Design the upper half of a toy radar's head. The datum is the upright turning axis at the seam. At the seam the lower half is 25 mm long and 27.5 mm wide, with a cross barrel of 17.4 mm diameter, centred 0.5 mm ahead of the axis and reaching 31 mm to each side, and a tail 18.5 mm wide reaching 31.5 mm back; its 2 mm pins rise 2.6 mm, 22 mm either side and 0.5 mm ahead of the axis. A dish's 12 mm spigot lies on the seam, from 14.3 to 3 mm ahead of the axis. A 3 mm shaft ends 17.5 mm above the seam and carries a clip 6 mm across, its underside at 15.5 mm, over a 7 x 0.5 mm washer. A spring presses the head up against them with 8 N, and a hand can push the head down 3 mm; children twist and lift the head, and the clip must not work off sideways. Yearly need: 50,000.

The head is a light shell that must hold half a spigot and take 8 N at its top. Grey HIPS, injection moulded with 1.6 mm walls, does this and can be cemented along the seam.

The washer bears on a floor 15 mm above the seam. That floor lies at the bottom of a round cup, 3 mm deep and 8.4 mm across. The clip has only 1.2 mm to move sideways there, so the cup's wall keeps it on the shaft, and the rim stands 0.5 mm above the shaft's end. To fit the clip, the head is pushed down 3 mm, which brings the rim 0.5 mm below the clip's underside. While a hand holds the head there, only the clip's own grip keeps it on. The shaft's hole is 3.2 mm.

One thin wall would let the dish nod. The spigot therefore lies in two places: the front wall and a 1.5 mm bulkhead 3.9 mm ahead of the axis. Bosses in the barrels have 2.1 mm holes for the lower half's pins.

Grille bars and tail ribs give the surface detail. They all follow the direction of draw.

CAD program (CadQuery, mm):

```python
"""Head top."""

import math
import cadquery as cq

SHELL = 1.6  # smaller mouldings
DRAFT = 1
HEAD_L, HEAD_W, HEAD_UP = 25, 27.5, 15
BARREL_X, BARREL_D, BARREL_Y = -0.5, 17.4, 31
TAIL_END, TAIL_W, TAIL_UP, TAIL_RIBS, TAIL_PITCH = 31.5, 18.5, 10, 5, 3.8
GRILLE_RIBS, GRILLE_PITCH, GRILLE_OUT = 5, 6, 1.8
CUP_D, CUP_H, CUP_BORE, CUP_DEPTH = 12.5, 3, 8.4, 3  # its wall keeps the radar's top clip from sliding off
HEAD_PIN_Y, BULKHEAD_X, SPIGOT_D, SPIGOT_L = 22, -3.9, 12, 11.3
NECK_D = 14.6
AXLE_D = 3


def tan(degrees):
    return math.tan(math.radians(degrees))


def post(d, z0, z1, taper=DRAFT):
    """A round post or core pin that is d across at z0 and narrows toward z1."""
    return (
        cq.Workplane("XZ")
        .polyline([(0, z0), (d / 2, z0), (d / 2 - abs(z1 - z0) * tan(taper), z1), (0, z1)])
        .close()
        .revolve(360, (0, 0, 0), (0, 1, 0))
    )


def head_body(inset=0):
    """The upper half of the radar head as a solid; with an inset, the room in it."""
    r, reach = BARREL_D / 2 - inset, BARREL_Y - inset
    barrel = (
        cq.Workplane("XY", origin=(BARREL_X, 0, 0))
        .polyline([
            (0, -reach), (r - 0.6, -reach + 0.3), (r, -reach + 0.9),
            (r, reach - 0.9), (r - 0.6, reach - 0.3), (0, reach),
        ])
        .close()
        .revolve(180, (0, 0, 0), (0, -1, 0))
    )
    length, width = HEAD_L - 2 * inset, HEAD_W - 2 * inset
    if inset:
        head = cq.Workplane("XY").rect(length, width).extrude(HEAD_UP - inset, taper=DRAFT)
    else:
        outline = cq.Sketch().rect(length, width).vertices().fillet(1)
        head = (
            cq.Workplane("XY")
            .placeSketch(outline)
            .extrude(HEAD_UP, taper=DRAFT)
            .faces(">Z")
            .edges()
            .fillet(0.6)
        )
    tail = (
        cq.Workplane("XY")
        .center((TAIL_END - inset) / 2, 0)
        .rect(TAIL_END - inset, TAIL_W - 2 * inset)
        .extrude(TAIL_UP - inset, taper=DRAFT)
    )
    return barrel.union(head).union(tail)


HEAD_FRONT = -HEAD_L / 2 - GRILLE_OUT  # on the grille


def spigot_seat():
    return (
        post(SPIGOT_D + 0.1, -0.3, SPIGOT_L + 0.2, 0.5)
        .rotate((0, 0, 0), (0, 1, 0), 90)
        .translate((HEAD_FRONT, 0, 0))
    )


def head_half():
    neck_r = (NECK_D + 0.4) / 2
    neck = (
        cq.Workplane("YZ", origin=(HEAD_FRONT, 0, 0))
        .moveTo(-neck_r, 0)
        .threePointArc((0, neck_r), (neck_r, 0))
        .close()
        .extrude(GRILLE_OUT + 0.8)
    )
    grille = (
        cq.Workplane("XY")
        .pushPoints([
            (-HEAD_L / 2 - GRILLE_OUT / 2 + 0.4, (k - (GRILLE_RIBS - 1) / 2) * GRILLE_PITCH)
            for k in range(GRILLE_RIBS)
        ])
        .rect(GRILLE_OUT + 0.8, 2)
        .extrude(HEAD_UP - 0.8, taper=DRAFT)
    )
    half = head_body().union(neck).union(grille).cut(head_body(SHELL))
    # the dish's spigot lies in the front wall and in a bulkhead
    bulkhead = (
        cq.Workplane("XY")
        .rect(1.5, HEAD_W - 2)
        .extrude(HEAD_UP - 1, taper=0.5)
        .rotate((0, 0, 0), (1, 0, 0), 180)
        .translate((BULKHEAD_X, 0, HEAD_UP - 1))
    )
    half = half.union(bulkhead).cut(spigot_seat())
    for y in (-HEAD_PIN_Y, HEAD_PIN_Y):
        half = half.union(post(4.2, BARREL_D / 2 - 1, 0).translate((BARREL_X, y, 0)))
    return half


floor = HEAD_UP + CUP_H - CUP_DEPTH
ribs = (
    cq.Workplane("XY", origin=(0, 0, TAIL_UP))
    .pushPoints([(TAIL_END - 1.5 - k * TAIL_PITCH, 0) for k in range(TAIL_RIBS)])
    .rect(2.4, TAIL_W - 0.8)
    .extrude(1.2, taper=15)
)
top = (
    head_half()
    .union(ribs)
    .union(post(CUP_D, HEAD_UP, HEAD_UP + CUP_H, 5))
    .cut(post(CUP_BORE, HEAD_UP + CUP_H, floor))
    .cut(post(AXLE_D + 0.2, 0, HEAD_UP, 0))
)
for y in (-HEAD_PIN_Y, HEAD_PIN_Y):
    top = top.cut(post(2.1, 0, 5.5, 0).translate((BARREL_X, y, 0)))

result = top
```
